A lifting deck slides on four vertical posts. This part holds one post's bush on a 6 mm steel bulkhead.

Measure from the bulkhead's face and from the top of the part:
- The post is 25 mm in diameter; its axis is 28 mm from the face.
- The bulkhead has four 9 mm holes for M8 screws, 52 mm apart across and 22 in height. Their centre is on the post's line, 20 mm below the top.
- The bush is bought: an outer ring 42 mm in diameter and 16 wide, with a swivelling ball, 35.5 in diameter and 20 long, that needs freedom at both ends. A standard 42 x 1.75 bore circlip fits it.
- A rubber ring, 54 outside and 36 inside, is glued on top.
- A 38 mm collar on the post strikes the underside just past full lift, 40 mm below the top.
- A circlip on the post, 30 mm outside, reaches 2 mm below the top when the deck is down.

Side load is 1.1 kN, or 2.1 if play lets only two posts carry. 200 a year.

At 200 a year with one precise bore, I mill this from 6061 aluminium. The block is 68 x 56 x 40 mm; the post's axis lies in the middle of the 56 mm depth, which puts it 28 mm from the bulkhead.

The bush drops in from the top. Its 42 mm seat is 22 mm deep and ends on a shoulder, and the circlip's groove starts right above the 16 mm ring. Seat, groove and outline are cut in one set-up. The ball stays 4 mm below the top, which leaves 2 mm under the post's circlip.

Below the shoulder the hole narrows to 33 mm. That gives the post 4 mm all round, and 0.65 mm to the ball, which is 31.7 mm across where it leaves the ring. So the ball can swivel, and there is still a face for the 38 mm collar to strike.

Four M8 threads, 16 mm deep, enter the back, twice the diameter because the metal is soft. They stand at 52 mm, outside the bush seat. The two free corners are rounded to 8 mm.

The part in CadQuery (millimetres):

```python
"""Guide block. Its top is at z = 0, the post's axis at x = y = 0, and its back, with four threads, at y = 28."""

import cadquery as cq

PITCH = {3: 0.5, 4: 0.7, 5: 0.8, 6: 1, 8: 1.25, 10: 1.5}  # metric coarse threads
LEAD_IN = 0.5
GUIDE_BUSH = (25, 42, 20)
GUIDE_BALL = (35.5, 16)
GUIDE_BLOCK = (68, 56, 40)
GUIDE_SCREWS = (52, 22)
GUIDE_BORE, GUIDE_SEAT, GUIDE_THREAD = (33, GUIDE_BUSH[1], (44.5, 1.85)), 22, 16  # DIN 472 42 x 1.75


def tap(body, plane, spacing, m, depth):
    """Blind threads, drilled three pitches deeper."""
    core = round(m - PITCH[m] + 0.01, 1)
    return (
        body.copyWorkplane(plane)
        .rarray(*spacing, 2, 2)
        .circle(m / 2)
        .cutBlind(depth)
        .copyWorkplane(plane)
        .rarray(*spacing, 2, 2)
        .circle(core / 2)
        .cutBlind(depth + 3 * PITCH[m])
    )


def bearing_seat(clear, size, groove, depth, width):
    """A seat from the face at z = 0, with a shoulder below and a circlip's groove above."""
    groove_d, groove_width = groove
    low = width - depth
    return (
        cq.Workplane("XZ")
        .polyline([
            (0, 0),
            (size / 2 + LEAD_IN, 0),
            (size / 2, -LEAD_IN),
            (size / 2, low + groove_width),
            (groove_d / 2, low + groove_width),
            (groove_d / 2, low),
            (size / 2, low),
            (size / 2, -depth),
            (clear / 2, -depth),
            (clear / 2, -2 * depth),
            (0, -2 * depth),
        ])
        .close()
        .revolve(360, (0, 0, 0), (0, 1, 0))
    )


width, depth, height = GUIDE_BLOCK
block = (
    cq.Workplane("XY", origin=(0, 0, -height))
    .box(width, depth, height, centered=(True, True, False))
    .edges("|Z and <Y")
    .fillet(8)
    .cut(bearing_seat(*GUIDE_BORE, GUIDE_SEAT, GUIDE_BALL[1]))
)
back = cq.Workplane("XZ", origin=(0, depth / 2, -height / 2))
block = tap(block, back, GUIDE_SCREWS, 8, GUIDE_THREAD)

result = block
```
